- Carries an agarose gel, 250 mm wide, 150 mm long and up to 8 mm thick, from casting to the tank and on to a UV table.
- The gel is viewed and photographed through this part, and band positions are read off in millimetres.
- Datum: centre of the part.
- Two walls, 6 mm thick and 150 mm long, are cemented on top from 125 to 131 mm either side. The tray is lifted by them.
- In the tank it rests on a platform 100 mm long, between side walls 264 mm apart, and must drop in freely by hand.
- Buffer at up to 60 °C; rinsed with mild detergent.
- 400 a year.

UV must pass through, so the sheet is a UV-transmitting grade of cast acrylic, routed to 150 x 262 mm. That is flush with the walls' outer faces and leaves 1 mm of play each side in the tank.

Thickness is set by lifting. The gel weighs 3 N and the floor 2.8 N, carried at the two sides. At 6 mm the sag is 5 x 5.8 N x 262³ / (384 x 3,000 MPa x 2,700 mm⁴) = 0.17 mm. A 3 mm floor would sag about 1 mm and bend the gel with it.

A 140 mm rule with a tick each millimetre is engraved near one edge, with longer ticks at 5 and 10 mm. The ticks are V cuts 0.3 mm deep in the underside, so the face under the gel stays flat and rinses clean.

The part in build123d (millimetres):

```python
"""Tray floor. Underside up, with its millimetre rule."""

from math import radians, tan
from build123d import *

SHEET = 6
MARK_DEPTH, MARK_ANGLE = 0.3, 60
TRAY_L = 150
GEL_W = 250
RULE_L, RULE_Y, TICKS = 140, 124, (5, 2, 2, 2, 2, 3.5, 2, 2, 2, 2)
UP = (Align.CENTER, Align.CENTER, Align.MIN)


def strip(length, width):
    with BuildPart() as part:
        Box(length, width, SHEET, align=UP)
    return part.part


def mark(length):
    """An engraved V line along +Y, below z = 0."""
    half = MARK_DEPTH * tan(radians(MARK_ANGLE / 2))
    with BuildPart() as part:
        with BuildSketch(Plane.XZ):
            Polygon((-half, 0), (0, -MARK_DEPTH), (half, 0), align=None)
        extrude(amount=length, dir=(0, 1, 0))
    return part.part


with BuildPart() as part:
    add(strip(TRAY_L, GEL_W + 2 * SHEET))
    ticks = {length: mark(length) for length in TICKS}
    add([Pos(k - RULE_L / 2, -RULE_Y, SHEET) * ticks[TICKS[k % 10]] for k in range(RULE_L + 1)], mode=Mode.SUBTRACT)

result = part.part
```
